- Pulls a yarn winder's base down onto a table 15 to 45 mm thick, by way of a jaw under the table.
- Heights are from the table's top, lengths from the outer face of the base's block.
- Base: a level 5.5 mm bore, 14 mm up, runs 25 mm inward from that face. A gear turns 35 mm in. A 2 × 12 mm spring pin keeps the rod from pulling out, and the rod must be free to swing aside.
- Jaw: slides on the rod through a 6.1 mm bore. Its pad presses 21 mm inward of the block's face, with 330 N.
- M6 wing nut, thread 4.5 mm long, under a washer; its upper face runs 29 mm below the table's underside.
- Nothing may hang lower than 100 mm.
- Dry rooms; 100,000 a year.

The pad pulls well to one side of the rod, so bending decides everything. A tight bend, 6.5 mm in radius, starts just outside the block and keeps the pad's lever down to 27.5 mm. Then 330 × 27.5 = 9.1 N m, or 620 MPa in 5.3 mm wire. Mild steel would stay bent, so the rod is boron bolt steel, 23MnB4, hardened like a class 10.9 bolt and nickel plated.

The wire has the M6 thread's pitch diameter, so the thread rolls up from it without turning. It is 48 mm long and ends 83 mm below the table's top. The nut then has its full thread on a 45 mm table, and room to tighten on a 15 mm one.

Above about 40 mm of table, the thread's 4.8 mm core takes the bending, at 850 MPa. That leaves little margin.

The level part passes through the base and is cross-drilled for the pin just behind it.

CAD program (CadQuery, mm):

```python
"""Clamp rod. z = 0 is the table's top; the outer face of the base's block is at x = 50.8, and inward is -x."""

import cadquery as cq

PIN_D = 2
PIN_L = 12
ROD_D, ROD_X, ROD_Z, ROD_BEND, TABLE = 5.3, 57.5, 14, 6.5, 83  # TABLE: the rod's end below the table's top
ROD_END_X = 20
ROD_PIN_X = 24.5
THREAD_D = 6
THREAD_L = 48

path = (
    cq.Workplane("XZ")
    .moveTo(ROD_END_X, ROD_Z)
    .lineTo(ROD_X - ROD_BEND, ROD_Z)
    .tangentArcPoint((ROD_X, ROD_Z - ROD_BEND), relative=False)
    .lineTo(ROD_X, -TABLE)
)
rod = cq.Workplane("YZ", origin=(ROD_END_X, 0, ROD_Z)).circle(ROD_D / 2).sweep(path)

thread = cq.Workplane("XY", origin=(ROD_X, 0, -TABLE)).circle(THREAD_D / 2).extrude(THREAD_L)
pin = (
    cq.Workplane("XY", origin=(ROD_PIN_X, 0, ROD_Z))
    .circle(PIN_D / 2)
    .extrude(PIN_L / 2, both=True)
)

result = rod.union(thread).cut(pin)
```
